- Drives the tilt of a small drone's camera from a micro servo.
- Mate: a moulded ABS sector of a 26-tooth wheel, module 0.5, pressure angle 20°, face 2.1 wide, its axis 11.5 mm away.
- Servo shaft: 3 mm with one flat, 2.4 mm across, with a hole for a 1.4 mm screw in its end. The shaft ends 1.2 mm beyond the sector's near face.
- The servo's case is 0.8 mm short of that near face. A fixed plate stands 2.7 mm beyond it, with a 6 mm opening round the shaft.
- Torque: 10 mN m when the servo stalls; up to 43 mN m if a knock on the lens drives the gears backward. The camera swings 110° at 60° a second, back and forth.
- No lubrication; indoor air.
- 50,000 a year.

The axis distance settles the tooth count: 2 x 11.5 / 0.5 - 26 = 20 teeth, so the pitch circle is 10 mm. That is enough teeth to avoid undercut at 20°.

Acetal runs dry against ABS with little wear and moulds accurately at this size. The gate sits on the end face, so no tooth carries a scar.

The gear is 2.1 mm wide, like the sector. At stall a tooth carries 10 / 5 = 2 N, and bending is about 2 / (2.1 x 0.5 x 0.32) = 6 MPa. The knock's 43 / 5 = 8.6 N gives 26 MPa, still well below what acetal bears. The teeth are cut slightly thin for 0.1 mm of backlash in the pair, so they do not bind.

The bore has a flat, with 0.05 mm of play on the shaft and a lead-in at its mouth. It is 1.2 mm deep; the 0.9 mm left above it is a web that the screw clamps against the shaft's end. The screw's head stands in the opening of the plate.

The part in CadQuery (millimetres):

```python
"""Pinion."""

import math
import cadquery as cq

LEAD_IN = 0.3
CLEAR_D = 1.6
MODULE = 0.5
PINION_TEETH = 20
BACKLASH = 0.1
MESH_ANGLE = 30
PINION_X = (8.2, 10.3)
SERVO_SHAFT = (3, 2.4)


def polar(r, degrees):
    return r * math.cos(math.radians(degrees)), r * math.sin(math.radians(degrees))


def flatted(d, across):
    """A round outline with one flat."""
    r, y = d / 2, across - d / 2
    x = math.sqrt(r**2 - y**2)
    return cq.Workplane("XY").moveTo(-x, y).threePointArc((0, -r), (x, y)).close()


def gear_outline(teeth, phase):
    """The flanks of involute teeth (20 degrees), one list of points a flank; tooth 0 points to phase."""
    pitch, pressure = MODULE * teeth / 2, math.radians(20)
    base, root, tip = pitch * math.cos(pressure), pitch - 1.25 * MODULE, pitch + MODULE
    involute = lambda a: math.tan(a) - a
    half = lambda r: math.degrees((math.pi * MODULE / 2 - BACKLASH / 2) / (2 * pitch) + involute(pressure) - involute(math.acos(min(1, base / r))))
    radii = [root, base + 0.03, pitch, (pitch + tip) / 2, tip]
    return [[polar(r, phase + 360 * k / teeth + way * half(r)) for r in radii[::-way]] for k in range(teeth) for way in (-1, 1)]


def gear_sketch(flanks):
    sketch = cq.Workplane("XY").moveTo(*flanks[-1][-1])
    for flank in flanks:
        sketch = sketch.lineTo(*flank[0]).spline(flank[1:], includeCurrent=True)
    return sketch.close()


def make_pinion():
    h, (d, flat) = PINION_X[1] - PINION_X[0], SERVO_SHAFT
    lead_in = (
        cq.Workplane("XZ")
        .polyline([(0, 0), (d / 2 + LEAD_IN, 0), (flat - d / 2 - 0.1, 0.4), (0, 0.4)])
        .close()
        .revolve(360, (0, 0), (0, 1))
    )
    return (
        gear_sketch(gear_outline(PINION_TEETH, 180 + MESH_ANGLE + 180 / PINION_TEETH))
        .extrude(h)
        .cut(flatted(d + 0.05, flat + 0.05).extrude(h - 0.9))
        .cut(lead_in)
        .faces(">Z")
        .workplane(origin=(0, 0, h))
        .hole(CLEAR_D)
    )


result = make_pinion()
```
